This lever turns a finger's pull into the travel of a rod, on a glove that steers robots. Coordinates are from its pivot with the lever level: x toward the fingertips, y up, in mm.

- Pivot: a flanged ball bearing, 3 x 8 x 4, whose flange rests on one face. A fixed collar lies 4.5 mm from that face, on the other side.
- Rod's ball: M2 screw at (0, 14).
- Finger link's ball: M2 screw at (22, 0).
- Two M2 posts that limit the link's swing screw in at (17.9, -2.9) and (27.0, 0.1).
- Travel: +27 to -34 degrees. The lever must stop itself on a fixed deck, whose top is at y = -11 and whose front edge is at x = 10.1, 4 mm high.
- Load: 30 N straight down at the link's ball, on the lower stop.
- 500,000 strokes, indoors.
- 4,000 a year; no tooling money.

All the interfaces lie in one plane, so a laser-cut profile in 4 mm acrylic does the job without a tool. Sheet of up to 4.3 mm still clears the collar by 0.2 mm.

The outline comes from the two stops. The tail ends in a flat, angled so that it lies on the deck at +27 degrees. The nose is a round of 8 mm radius, centred 0.5 mm from the link's screw, and touches the deck's edge at -34. The edge then pushes with 30 x 18.2 / 12.8 = 43 N, almost through that screw, so pull and stop meet in the nose. The same radius leaves 2 mm of wall outside the posts' tapped threads.

The bearing seat is reamed to 8.03 mm, a slip fit for bonding, because a press fit would keep the acrylic under tension until it cracked. A 1.6 mm slit above the seat breaks its rim, so that it can give a little. A countersunk lead-in on the flange's side eases the bearing in.

The part in CadQuery (millimetres):

```python
"""Finger rocker."""

import cadquery as cq
from math import acos, atan2, cos, degrees, hypot, radians, sin, sqrt

SHEET = 4                       # all acrylic pieces: cast sheet, bought sorted to 3.7 to 4.3
M2_CLOSE = 2.1                  # for the balls' screws
POST_D = 2
PIVOT_H = 11
FINGER_NOSE, FINGER_RAISED = 22, 27
TOP_ARM, TOP_R = 14, 3
NOSE_R, NOSE_DROP, THROAT_R = 8, 0.5, 1     # the nose leaves 2 of wall outside the posts' threads
TAIL_X = (-11.5, -7.5)          # the flat that comes down on the deck
BELLY = [(-2.5, -7.2, 1), (1, -8, 1), (10, -2.5, 2)]
BEARING_SEAT, BEARING_LEAD_IN = 8.03, 8.6               # a slip fit, bonded with epoxy, so the acrylic carries no hoop stress
RELIEF_W, RELIEF_END = 1.6, 9   # slit above the seat
POST_PITCH, POST_OFFSET = 9.6, 1.5
ANCHOR_POSTS = [(-POST_PITCH / 2, POST_OFFSET), (POST_PITCH / 2, POST_OFFSET)]
ANCHOR_TURN = 18


def turned(point, angle):
    x, y, a = *point, radians(angle)
    return x * cos(a) - y * sin(a), x * sin(a) + y * cos(a)


def tangent(a, ra, b, rb):
    """The ends of the line that touches two circles, on the right of the way from a to b."""
    way = degrees(atan2(b[1] - a[1], b[0] - a[0]) - acos((ra - rb) / hypot(b[0] - a[0], b[1] - a[1])))
    return [(c[0] + turned((r, 0), way)[0], c[1] + turned((r, 0), way)[1]) for c, r in ((a, ra), (b, rb))]


def nose_centre(nose):
    x, y = turned((0, -NOSE_DROP), ANCHOR_TURN)
    return nose + x, y


def rocker_posts(nose):
    """The rear and the front post, which the finger link swings between."""
    return [(nose + x, y) for x, y in (turned((x, -y), ANCHOR_TURN) for x, y in ANCHOR_POSTS)]


top, head, throat = (0, TOP_ARM), nose_centre(FINGER_NOSE), BELLY[-1][1]
tail = [(x, -(PIVOT_H + x * sin(radians(FINGER_RAISED))) / cos(radians(FINGER_RAISED))) for x in TAIL_X]
brow, back = tangent(head, NOSE_R, top, TOP_R), tangent(top, TOP_R, tail[0], 0)
throat_x = head[0] - sqrt(NOSE_R**2 - (throat - head[1]) ** 2)     # where the belly meets the nose
corners = [(*tail[0], 0.5), (*tail[1], 1), *BELLY, (throat_x, throat, THROAT_R)]

part = (
    cq.Workplane("XY")
    .polyline([c[:2] for c in corners])
    .threePointArc((head[0] + NOSE_R, head[1]), brow[0])
    .lineTo(*brow[1])
    .threePointArc((top[0], top[1] + TOP_R), back[0])
    .close()
    .extrude(SHEET)
)
for x, y, radius in corners:
    part = part.edges("|Z").edges(cq.selectors.NearestToPointSelector((x, y, SHEET / 2))).fillet(radius)

part = (
    part.faces(">Z").workplane(origin=(0, 0, 0))
    .center(0, RELIEF_END / 2)
    .slot2D(RELIEF_END, RELIEF_W, 90)
    .cutThruAll()
)
part = part.faces(">Z").workplane(origin=(0, 0, 0)).cskHole(BEARING_SEAT, BEARING_LEAD_IN, 90)
part = (
    part.faces(">Z").workplane(origin=(0, 0, 0))
    .pushPoints([top, (FINGER_NOSE, 0)])
    .hole(M2_CLOSE)
)
part = (
    part.faces(">Z").workplane(origin=(0, 0, 0))
    .pushPoints(rocker_posts(FINGER_NOSE))
    .hole(POST_D)  # tapped
)

result = part
```
